The front end of a servo motor bolts to the machine and carries the main bearing and the shaft seal.

Requirements, from the mounting face and the axis:
- Face 130 mm square; pilot 110 h7, 5 high; four M8 bolts on a 145 circle, on the diagonals.
- Seal 40 × 5 mm, fitted from the front.
- Bearing 52 × 15 mm, fitted from behind, front face at 2.5. A plate 72 mm across clamps it with four M3 screws on a 62 circle.
- Shaft 25 mm in the bearing. Its circlip, 33 mm across, lies against the bearing's front face and goes on from the front, before the seal.
- Housing: joint at 14.5, bore 119 mm, M5 threads at (35.3, 58.5), seen from behind, and its quarter turns, heads sunk. The joint takes a 1.5 mm O-ring. The housing's end is a cross with arms 84 mm wide, filled out between them to a circle of 129 mm, which leaves the corners free for the M8 bolts; grooves 1.5 to 6 mm deep run along its sides.
- The winding begins 20 mm behind the face, inside radius 56.
- Load on the bearing: 900 N across, 300 N along; 12 N m through the joint.
- Coolant spray, IP65.
- 20,000 a year.

At this volume an A380 die casting is worth its die. Pilot, bearing seat, seal seat and spigot are turned, with 0.5 mm of stock left for it.

The bearing sits mostly inside the flange's own thickness, which keeps the shaft's overhang short. Its seat is 0.02 mm tight and ends at a web that also separates it from the seal. The boss stops 0.2 mm short of the bearing, so the clamping plate bears on the ring first.

Solid metal 14.5 mm thick would cast badly. Pockets from behind and a recess in the pilot leave a 3 mm floor, with eight 3 mm ribs from the bearing's boss to the rim. Four of them carry the M3 threads. Smaller pockets are cored round the bolts. The M5 heads are sunk 6.5 mm, clear of the machine's face, with 8 mm of metal under them.

The part in build123d (millimetres):

```python
"""Front flange."""

import functools
import math
from build123d import *

FRAME = 130
HALF = FRAME / 2
FLANGE_T = 14.5
SIDES = (0, 90, 180, 270)
STOCK = 0.5  # on the faces of die castings that are machined
DRAFT_OUT, DRAFT_POCKET, DRAFT_JOINT, DRAFT_RECESS = 1.25, 3.5, 3, 8
ROOT_R = 1.2  # inside corners of die castings
JOINT_RIM, JOINT_LAND, CORNER_FLOOR, FIELD_FROM, FIELD_SLANT, BOSS_D = 2.3, 1.2, 4, 30.7, 34, 15  # the pockets in the joint faces; the housing's end shuts those beside the spigots
SAVER_XY, SAVER_D = (50.5, 37.3), 4  # cored beside each screw, so that the corners are sound
SLIM_SAVER_R, SLIM_SAVER_W, SLIM_SAVER_ARC, SLIM_SAVER_DEPTH = 62, 2.4, (13, 26), 6.5  # curved slots between the spigot and the floors of the deep grooves
LEAD_IN = 0.5
PITCH = {3: 0.5, 4: 0.7, 5: 0.8, 6: 1}
CLEARANCE = {3: 3.4, 4: 4.5, 5: 5.5}
DRILL_POINT = 140
FLANGE_R = 9
PILOT_D, PILOT_H = 110, 5
BOLT_PCD, BOLT_D, BOLT_MOUTH_D = 145, 9, 11.5
RECESS_D, HUB_D, RECESS_DEPTH = 100.5, 69.5, 4.5
RIB_W, RIB_SUNK, RIB_R, RIB_ROOT_R, RECESS_EDGE_R = 3, 0.5, 1.3, 0.5, 0.5
FLANGE_FLOOR, FLANGE_RIB_TOP, FLANGE_RIBS = 2.5, 10, 8
FRONT_BOSS_D, FRONT_SEAT_GRIP = 58, 0.02  # the bearing's seat is N6
SEAL_OD = 40
SEAL_AT = 0.3
WEB_BORE, WEB_RELIEF_D, WEB_RELIEF = 36, 44, 0.5
TIE_XY = (58.5, 35.3)  # the M5 screws that hold the flange to the housing
TIE_M = 5
TIE_SINK_D = 10.5
TIE_SINK_FRONT = 6.5
SPIGOT_L, SPIGOT_WALL, SPIGOT_PLAY = 5.5, 3, 0.04
CORD_GROOVE_W = 2.1
CORD_GROOVE_DEPTH = 1.15
CORD_FROM_FACE = 2.8
FACE_W = 84
GROOVE_DEPTHS = (1.5, 2, 3, 4.5, 6, 2.5, 2.5)  # of the grooves along the housing's sides, from the middle of a side outward
FLUTE_DEPTH = 1.5
FRONT_BORE = 119
FRONT_BEARING, FRONT_BEARING_AT = (25, 52, 15, 33.6), 2.5
FRONT_BEARING_END = FRONT_BEARING_AT + FRONT_BEARING[2]
RETAINER_D = 72
RETAINER_NIP = 0.2
RETAINER_PCD, RETAINER_TAP, RETAINER_DRILL = 62, 7.5, 9.5
FRONT_BOSS_TOP = FRONT_BEARING_END - RETAINER_NIP
SEMS_M = 3
SEMS_BOSS_D = 7
BOLTS = [(BOLT_PCD / 2 * math.cos(math.radians(a + 45)), BOLT_PCD / 2 * math.sin(math.radians(a + 45))) for a in SIDES]
TIES, SAVERS = [[(b, a), (-a, b), (-b, -a), (a, -b)] for a, b in (TIE_XY, SAVER_XY)]
DOWN = (Align.CENTER, Align.CENTER, Align.MAX)
UP = (Align.CENTER, Align.CENTER, Align.MIN)


def tan(degrees):
    return math.tan(math.radians(degrees))


def turned(x, y, degrees):
    c, s = math.cos(math.radians(degrees)), math.sin(math.radians(degrees))
    return x * c - y * s, x * s + y * c


def rounded_outline(points):
    """A face through corners (x, y), or (x, y, radius) where they are rounded."""
    with BuildSketch() as outline:
        with BuildLine():
            Polyline(*[p[:2] for p in points], close=True)
        make_face()
        for x, y, radius in (p for p in points if len(p) == 3):
            fillet(outline.vertices().sort_by_distance((x, y, 0))[0], radius)
    return outline.sketch


def half_section(points):
    """The section through (radius, z) that is revolved about Z."""
    return Plane.XZ * rounded_outline(points)


def facing(z):
    """The plane at z that looks toward the front."""
    return Plane(origin=(0, 0, z), x_dir=(1, 0, 0), z_dir=(0, 0, -1))


def cored(face, depth, draft, root=ROOT_R):
    """The room that a die's core takes up, along the face's normal: drafted walls and a round root."""
    with BuildPart() as room:
        extrude(face, depth, taper=draft)
        fillet(room.faces().sort_by(Axis(face.center(), face.normal_at()))[-1].edges(), root)
    return room.part


def sectors(inner_d, outer_d, ribs, first):
    """The fields between a hub, a rim and the ribs that join them."""
    with BuildSketch() as fields:
        Circle(outer_d / 2)
        Circle(inner_d / 2, mode=Mode.SUBTRACT)
        with PolarLocations(outer_d / 2, ribs, first):
            Rectangle(outer_d, RIB_W, mode=Mode.SUBTRACT)
        fillet(fields.vertices(), 2)
    return fields.sketch


def corner_fields(spigot_d):
    """Four pockets that are cored out of a joint face, where the housing's end is solid: outside the deep grooves, under the shallow ones."""
    edge, land = HALF - GROOVE_DEPTHS[-1] - JOINT_LAND, spigot_d / 2 + JOINT_LAND
    near, far = FIELD_FROM, FACE_W / 2 - FLUTE_DEPTH - JOINT_LAND
    cos, sin = turned(1, 0, FIELD_SLANT)
    with BuildSketch() as fields:
        with PolarLocations(0, 4):
            add(rounded_outline([(x, y, 1.3) for x, y in [((land - near * sin) / cos, near), (edge, near), (edge, far), ((land - far * sin) / cos, far)]]))
    return fields.sketch


def slim_savers(more=()):
    """The curved slots on both halves of each side of a joint face; more gives further arcs."""
    near, far = SLIM_SAVER_ARC
    with BuildSketch() as slots:
        for start, end in [(near, far), (-far, -near), *more]:
            with PolarLocations(0, 4):
                SlotArc(Edge.make_circle(SLIM_SAVER_R, start_angle=start, end_angle=end), SLIM_SAVER_W)
    return slots.sketch


def tapped(size, thread, drill):
    """A blind tapped hole from z = 0 down: the thread at its major diameter, then the tap drill and its point."""
    core = (size - PITCH[size]) / 2
    with BuildPart() as hole:
        revolve(half_section([(0, 0), (size / 2, 0), (size / 2, -thread), (core, -thread), (core, -drill), (0, -drill - core / tan(DRILL_POINT / 2))]), Axis.Z)
    return hole.part


def spigot_profile(bore, face, way):
    """(radius, z) along a spigot from its root at the joint face to its tip, with the O-ring's groove."""
    r, floor = (bore - SPIGOT_PLAY) / 2, bore / 2 - CORD_GROOVE_DEPTH
    near, far = CORD_FROM_FACE - CORD_GROOVE_W / 2, CORD_FROM_FACE + CORD_GROOVE_W / 2
    return [(x, face + way * z) for x, z in [(r, 0), (r, near), (floor, near), (floor, far), (r, far), (r, SPIGOT_L - LEAD_IN), (r - LEAD_IN, SPIGOT_L)]]


def flange_bore():
    """(radius, z) through the hub from the front: the seal's seat, the web, the bearing's seat."""
    seal, web, seat = SEAL_OD / 2, WEB_BORE / 2, (FRONT_BEARING[1] - FRONT_SEAT_GRIP) / 2
    relief = FRONT_BEARING_AT - WEB_RELIEF
    return [(seal + 1, -PILOT_H), (seal, -PILOT_H + 1), (seal, SEAL_AT), (web, SEAL_AT), (web, relief), (WEB_RELIEF_D / 2, relief),
            (WEB_RELIEF_D / 2, FRONT_BEARING_AT), (seat, FRONT_BEARING_AT), (seat, FRONT_BOSS_TOP - LEAD_IN), (seat + LEAD_IN, FRONT_BOSS_TOP)]


def retainer_screws():
    """On every second rib round the bearing's boss."""
    return [turned(RETAINER_PCD / 2, 0, a + 180 / FLANGE_RIBS) for a in SIDES]


def lug_fields():
    """The pockets round the bolts' bosses in the back of the corners."""
    with BuildSketch() as fields:
        RectangleRounded(FRAME - 2 * JOINT_RIM, FRAME - 2 * JOINT_RIM, FLANGE_R - JOINT_RIM)
        Rectangle(FRAME, FACE_W, mode=Mode.SUBTRACT)
        Rectangle(FACE_W, FRAME, mode=Mode.SUBTRACT)
        Circle(BOLT_PCD / 2 - 2, mode=Mode.SUBTRACT)
        with Locations(*BOLTS):
            Circle(BOSS_D / 2, mode=Mode.SUBTRACT)
        fillet([v for v in fields.vertices() if min(abs(v.X), abs(v.Y)) < HALF - FLANGE_R - 1], 1.3)
    return fields.sketch


def recess_rib():
    """A round-backed rib along X across the pilot's recess."""
    top, floor = RIB_SUNK - PILOT_H, RECESS_DEPTH - PILOT_H
    back, foot = RIB_W / 2, RIB_W / 2 + (floor - top) * tan(DRAFT_RECESS)
    section = rounded_outline([(-back, top, RIB_R), (back, top, RIB_R), (foot, floor), (-foot, floor)])
    with BuildPart() as rib:
        extrude(Plane.YZ.offset(HUB_D / 2 - 1) * section, (RECESS_D - HUB_D) / 2 + 2, dir=(1, 0, 0))
    return rib.part


@functools.cache
def flange_casting():
    back, tip, top = FLANGE_T + STOCK, FLANGE_T + SPIGOT_L, FRONT_BOSS_TOP + STOCK
    spigot, boss, pilot = FRONT_BORE / 2, FRONT_BOSS_D / 2, PILOT_D / 2 + STOCK
    rim = spigot - SPIGOT_WALL
    seal, web, seat = SEAL_OD / 2 - STOCK, WEB_BORE / 2 - STOCK, FRONT_BEARING[1] / 2 - STOCK
    hub, recess, floor, lean = HUB_D / 2, RECESS_D / 2, RECESS_DEPTH - PILOT_H, RECESS_DEPTH * tan(DRAFT_RECESS)
    with BuildPart() as casting:
        with BuildSketch(facing(back)):
            RectangleRounded(FRAME, FRAME, FLANGE_R)
        extrude(amount=back + STOCK, taper=DRAFT_OUT)
        revolve(half_section([(0, -PILOT_H), (pilot - 0.1, -PILOT_H), (pilot + 0.15, 0), (0, 0)]), Axis.Z)
        revolve(half_section([(0, FLANGE_T), (spigot + STOCK + 0.1, FLANGE_T), (spigot + STOCK - 0.15, tip), (0, tip)]), Axis.Z)
        # the room for the end turns, and the bearing's boss in it
        revolve(half_section([(0, FLANGE_RIB_TOP), (rim - 0.4, FLANGE_RIB_TOP), (rim, tip), (0, tip)]), Axis.Z, mode=Mode.SUBTRACT)
        revolve(half_section([(0, FLANGE_RIB_TOP), (boss + 0.5, FLANGE_RIB_TOP), (boss, top), (0, top)]), Axis.Z)
        for field in (facing(FLANGE_RIB_TOP) * sectors(FRONT_BOSS_D + 1, 2 * rim - 0.8, FLANGE_RIBS, 180 / FLANGE_RIBS)).faces():
            add(cored(field, FLANGE_RIB_TOP - FLANGE_FLOOR, DRAFT_POCKET), mode=Mode.SUBTRACT)
        with Locations(*[(x, y, FLANGE_FLOOR) for x, y in retainer_screws()]):
            Cone(SEMS_BOSS_D / 2 + 0.1, SEMS_BOSS_D / 2 - 0.3, top - FLANGE_FLOOR, align=UP)
        for field in corner_fields(FRONT_BORE).faces() + lug_fields().faces():
            add(cored(Pos(0, 0, back) * -field, back - CORNER_FLOOR, DRAFT_JOINT, 0.6), mode=Mode.SUBTRACT)
        # the recess in the pilot, with four ribs on the diagonals
        revolve(half_section([(hub, -PILOT_H), (recess, -PILOT_H), (recess - lean, floor, ROOT_R), (hub + lean, floor, ROOT_R)]), Axis.Z, mode=Mode.SUBTRACT)
        fillet(casting.edges(Select.LAST).group_by(Axis.Z)[0], RECESS_EDGE_R)
        with PolarLocations(0, 4, 45):
            add(recess_rib())
        fillet(casting.edges(Select.NEW), RIB_ROOT_R)
        # the cored bore
        revolve(half_section([(0, -PILOT_H), (seal + 0.25, -PILOT_H), (seal - 0.2, SEAL_AT - STOCK), (web, SEAL_AT - STOCK), (web - 0.1, SEAL_AT + STOCK),
                              (web + 0.1, FRONT_BEARING_AT + STOCK), (seat - 0.3, FRONT_BEARING_AT + STOCK), (seat + 0.3, top), (0, top)]), Axis.Z, mode=Mode.SUBTRACT)
        # cored leads for the bolt holes and the screws' counterbores
        with Locations(*[(x, y, -STOCK) for x, y in BOLTS]):
            Cone(BOLT_D / 2 - 0.3, BOLT_D / 2 - 1, back + STOCK, align=UP, mode=Mode.SUBTRACT)
        with Locations(*[(x, y, -STOCK) for x, y in TIES]):
            Cone(TIE_SINK_D / 2 - 0.4, TIE_SINK_D / 2 - 0.9, TIE_SINK_FRONT, align=UP, mode=Mode.SUBTRACT)
            Cone(TIE_M / 2 + 0.1, TIE_M / 2 - 0.6, back + STOCK, align=UP, mode=Mode.SUBTRACT)
        with Locations(*[(x, y, back) for x, y in SAVERS]):
            Cone(SAVER_D / 2 - 0.6, SAVER_D / 2, back - CORNER_FLOOR, align=DOWN, mode=Mode.SUBTRACT)
        add([cored(field, SLIM_SAVER_DEPTH, DRAFT_JOINT, 0.6) for field in (facing(back) * slim_savers([(42, 48)])).faces()], mode=Mode.SUBTRACT)  # and one inside each bolt
    return casting.part


pilot = PILOT_D / 2
with BuildPart() as flange:
    add(flange_casting())
    # mounting face and pilot
    revolve(half_section([(pilot - LEAD_IN, -PILOT_H), (pilot, -PILOT_H + LEAD_IN), (pilot, 0), (FRAME, 0), (FRAME, -PILOT_H)]), Axis.Z, mode=Mode.SUBTRACT)
    # joint face and spigot
    revolve(half_section([*spigot_profile(FRONT_BORE, FLANGE_T, 1), (FRAME, FLANGE_T + SPIGOT_L), (FRAME, FLANGE_T)]), Axis.Z, mode=Mode.SUBTRACT)
    revolve(half_section([(0, -PILOT_H), *flange_bore(), (0, FRONT_BOSS_TOP)]), Axis.Z, mode=Mode.SUBTRACT)
    # the retainer's face and threads
    with Locations((0, 0, FRONT_BOSS_TOP)):
        Cylinder(RETAINER_D / 2, 2 * STOCK, align=UP, mode=Mode.SUBTRACT)
        with Locations(*retainer_screws()):
            add(tapped(SEMS_M, RETAINER_TAP, RETAINER_DRILL), mode=Mode.SUBTRACT)
    with Locations(*[Location((x, y, 0), (180, 0, 0)) for x, y in BOLTS]):
        CounterSinkHole(BOLT_D / 2, BOLT_MOUTH_D / 2, 2 * FLANGE_T, 90)
    with Locations(*[Location((x, y, 0), (180, 0, 0)) for x, y in TIES]):
        CounterBoreHole(CLEARANCE[TIE_M] / 2, TIE_SINK_D / 2, TIE_SINK_FRONT, 2 * FLANGE_T)

result = flange.part
```
